Three moving contacts, tied together by one insulating crossbar, open and close a 575 V, 30 A knife switch. This is one of them. Sizes are from its pivot, with the contact closed and level.

- Pivot: an M4 bolt between two sprung cheeks, 3 mm apart, with round ends of 6.5 mm radius; current passes through the cheeks
- Fixed jaw: for 3 mm metal, from 60.5 to 73.5 mm out, its lips 7.7 mm above pivot level
- Swing: 46 degrees upwards, leaving at least 25 mm of open gap
- Arc chute: a slot 6 mm wide, ending 79 mm out
- Crossbar: 6 mm thick, over the contact from 0 to 22 mm out, underside 8 mm above pivot level; its slot is centred 11 mm out, 3.1 mm wide, with an 8 mm straight part
- If one contact sticks in its jaw, the crossbar may put 12 Nm on it
- Frequent sliding in the jaw, in dry indoor air
- 6,000 a year

Copper carries the current with little heat: the 13 x 3 mm section gives 30 A / 39 mm2 = 0.8 A/mm2. At 6,000 a year the flat shape is stamped. Silver plate keeps contact resistance low at the jaw and at the pivot, where the current also crosses a sliding face.

The tip lies 76 mm from the pivot. It passes right through the jaw and stays 3 mm short of the chute slot's end. Opened by 46 degrees, the lower edge stands 60.5 sin 46 - 7.7 cos 46 - 6.5 = 31.7 mm from the jaw's lips.

Near the pivot the upper edge rises to a flat seat 8 mm up. That holds the crossbar 1.5 mm clear of the cheeks' round ends at every angle. An 8 x 3 mm tang goes through the crossbar and is staked over it into a 10 x 5 mm head. If the contact sticks, the tang is pried about the seat's rear edge: 12 Nm / 11 mm = 1,090 N, or 45 MPa on 24 mm2, which copper bears.

The model, in OpenSCAD:

```openscad
// Blade.

$fn = 96;

BLADE_L = 76;
BLADE_W = 13;
BLADE_T = 3;
BAR_W = 22;
BAR_T = 6;
BAR_U = 11;
BAR_V = 8;
TANG = 8;
HEAD_T = 1.2;
eps = 0.01;

// Passes through the crossbar along +y, and is staked over it.
module tang(blank) {
    // rooted in the seat, and reaching into the staked head
    length = BAR_T + (blank ? 2.5 : HEAD_T / 2);
    translate([-TANG / 2, -eps, -BLADE_T / 2])
        cube([TANG, length + eps, BLADE_T]);
    if (!blank)
        translate([0, BAR_T + HEAD_T / 2, 0])
            cube([TANG + 2, HEAD_T, BLADE_T + 2], center = true);
}

module profile() {
    difference() {
        union() {
            hull() {
                circle(d = BLADE_W);
                translate([BLADE_L - BLADE_W / 2, 0])
                    circle(d = BLADE_W);
            }
            polygon([[0, 0], [BAR_W + 6, 0], [BAR_W, BAR_V], [0, BAR_V]]);  // seat of the crossbar
        }
        circle(d = 4.2);
    }
}

blank = false;

module blade() {
    linear_extrude(height = BLADE_T, center = true)
        profile();
    translate([BAR_U, BAR_V, 0])
        tang(blank);
}

blade();
```
